This is the moving half of a battery switch, worked by a child's finger. It turns on a 2.5 mm eyelet against the inside of a plastic end wall; take the eyelet's centre as datum. A spring clip lies on the same wall at that height, its 2.6 mm wide tongue centred 9.9 mm to one side. On that side a fin 7.7 mm away, with its top 1.5 mm below the datum, stops the lever when shut, and the gap there is 1.5 mm deep. On the other side a wall 7.3 mm away, with its top 2 mm below, stops it when open. The end wall's top is 6.15 mm above. A 6 mm wave washer presses with 25 N, and the lever should stay where it is put yet move with 1 to 3 N. It carries 0.23 A. Make 50,000 a year.

The lever is a flat bent arm, stamped from 0.4 mm hard stainless 301, which is thin enough for the gap and does not bend under a finger. Nickel plating helps the contact.

The stops set the widths. The blade is 3 mm wide, so it lies level when its edge meets the fin; the handle is 4 mm wide and lies level on the side wall. With 110 degrees between them, the swing is 70 degrees.

The blade reaches 11 mm and so lies under most of the tongue. The handle is 19 mm long; shut, it stands more than 11 mm above the end wall, where a finger finds it. It has a small raised pip.

A ring of 3.1 mm radius gives the washer a full seat. Friction holds the lever: 25 N × 0.2 × two faces × 2.2 mm is 22 N mm, or 1.5 N at 15 mm along the handle.

The model, in CadQuery:

```python
"""Switch lever."""

from math import cos, hypot, radians, sin
import cadquery as cq

EYELET_HOLE = 2.6
CONTACT_T, RING_R = 0.4, 3.1
HANDLE_L, HANDLE_W, BLADE_L, BLADE_W, LEVER_ANGLE = 19, 4, 11, 3, 110
HANDLE_PIP_AT, HANDLE_PIP_D, HANDLE_PIP_H = 9.5, 0.8, 0.3


def polar(r, angle):
    return r * cos(radians(angle)), r * sin(radians(angle))


def arm(length, width, angle):
    """A round-ended arm from the ring's centre, reaching out to length."""
    return (
        cq.Workplane("XY")
        .center((length - width / 2) / 2, 0)
        .slot2D(length + width / 2, width)
        .extrude(CONTACT_T)
        .rotate((0, 0, 0), (0, 0, 1), angle)
    )


def pip(z):
    return cq.Workplane(
        obj=cq.Solid.makeCone(
            HANDLE_PIP_D / 2 + HANDLE_PIP_H,
            HANDLE_PIP_D / 2,
            HANDLE_PIP_H,
            pnt=cq.Vector(*polar(HANDLE_PIP_AT, LEVER_ANGLE), z),
        )
    )


# The blade lies along +X.
lever = (
    cq.Workplane("XY")
    .circle(RING_R)
    .extrude(CONTACT_T)
    .union(arm(BLADE_L, BLADE_W, 0))
    .union(arm(HANDLE_L, HANDLE_W, LEVER_ANGLE))
    .edges("|Z")
    .filter(lambda e: hypot(e.Center().x, e.Center().y) < RING_R + 0.01)
    .fillet(0.8)
    .cut(cq.Workplane("XY").circle(EYELET_HOLE / 2).extrude(CONTACT_T))
)

# embossed pip on the handle
lever = lever.union(pip(CONTACT_T)).cut(pip(0))

result = lever
```
